A server heat sink drops over two guide posts at opposite corners, one of 6 mm and one of 7.3 mm. Turned half round it would still fit its studs, so something at one corner must refuse the thick post.

Datum: centre of that corner's guide hole, z = 0 at the underside of the base.

- The hole is 10.4 × 7.6 mm at the top face, z = 4.5, with 3.2 mm corner radii. It widens to 11.0 × 8.2 mm at the underside.
- The 6 mm post must pass freely from below; the 7.3 mm post must be stopped.
- A wrongly placed sink rests its weight, about 4 N, on this part.
- Room: 3 mm below the base; above it, a fin block stands 6.2 mm from the centre along the hole's length.
- Fitted from below by hand after soldering, without tools or further parts.
- UL 94 V-0, base temperature up to 85 °C.
- 100,000 a year.

Fitting by hand without further parts points to a moulded snap. Flame-retardant PA6 is tough enough to flex and stands 85 °C.

A collar 2 deep sits under the base. Its bore of 6.3 lets the 6 mm post through and stops the 7.3 mm one. At 10 across, the collar overlaps the hole's long sides by 0.9 each, so a misplaced sink pushes it against the base and does not load the snaps.

Two tabs rise at the ends of the hole's long axis. Their barbs span 11.1, catching 0.35 at each end of the 10.4 hole and staying clear of the fin block. They hook at z = 4.8, which leaves 0.3 of play.

Snapping in bends a tab by 0.38 over 4.8, as the barb's edges meet the hole's rounded corners. The tab is 1.1 thick but curved, which makes its section 2.1 deep. Its outside, 0.84 from the neutral axis, is stretched by 3 × 0.84 × 0.38 / 4.8² = 4.2%; its inner edges, 1.25 from the axis, are compressed by 6.2%. Dry PA6 is commonly allowed about 4% stretch for a single snap, so the tabs as drawn are overstrained. Before the mould is made, they must be narrowed from 5.2 to 3.5 (`TAB_W`). They then bend by 0.35, with the outside 0.67 and the inner edges 0.84 from the axis: the stretch falls to 3.1% and the compression to 3.8%. The shallow collar twists a little and eases this, and the roots have a 0.5 radius. The tabs stand 9.2 high, so the lead-in above the barbs is gentle.

CAD program (CadQuery, mm):

```python
"""Guide clip. A collar under the base, with two barbed tabs that stand up through the guide hole."""

from math import radians, tan
import cadquery as cq

BASE_T = 4.5
CLIP_D, CLIP_BORE, CLIP_DRAFT = 10, 7.8, 1
CLIP_COLLAR = 2
KEY_BORE, KEY_LEAD = 6.3, 0.5
TAB_W, TAB_H, TAB_TIP, TAB_ROOT_R = 5.2, 9.2, 0.6, 0.5
BARB_D, BARB_Z, BARB_LAND = 11.1, BASE_T + 0.3, 0.5

outer, bore, key, slope = CLIP_D / 2, CLIP_BORE / 2, KEY_BORE / 2, tan(radians(CLIP_DRAFT))
tip = bore + TAB_H * slope
wall = (
    cq.Sketch()
    .polygon([
        (bore, 0), (key, 0), (key + CLIP_COLLAR * slope, KEY_LEAD - CLIP_COLLAR), (key + KEY_LEAD, -CLIP_COLLAR),
        (outer - CLIP_COLLAR * slope, -CLIP_COLLAR), (outer + BARB_Z * slope, BARB_Z),
        (BARB_D / 2, BARB_Z), (BARB_D / 2 - BARB_LAND * slope, BARB_Z + BARB_LAND), (tip + TAB_TIP, TAB_H), (tip, TAB_H),
        (bore, 0),
    ])
    .vertices(cq.selectors.NearestToPointSelector((bore, 0, 0)))
    .fillet(TAB_ROOT_R)
)
clip = cq.Workplane("YZ").placeSketch(wall).revolve(360, (0, 0, 0), (0, 1, 0))

gap = (
    cq.Sketch()
    .polygon([
        (TAB_W / 2, 0), (CLIP_D, 0), (CLIP_D, TAB_H), (TAB_W / 2 - TAB_H * slope, TAB_H),
        (TAB_W / 2, 0),
    ])
    .vertices(cq.selectors.NearestToPointSelector((TAB_W / 2, 0, 0)))
    .fillet(TAB_ROOT_R)
)
gaps = cq.Workplane("YZ").placeSketch(gap).extrude(CLIP_D, both=True)

result = clip.cut(gaps).cut(gaps.mirror("XZ"))
```
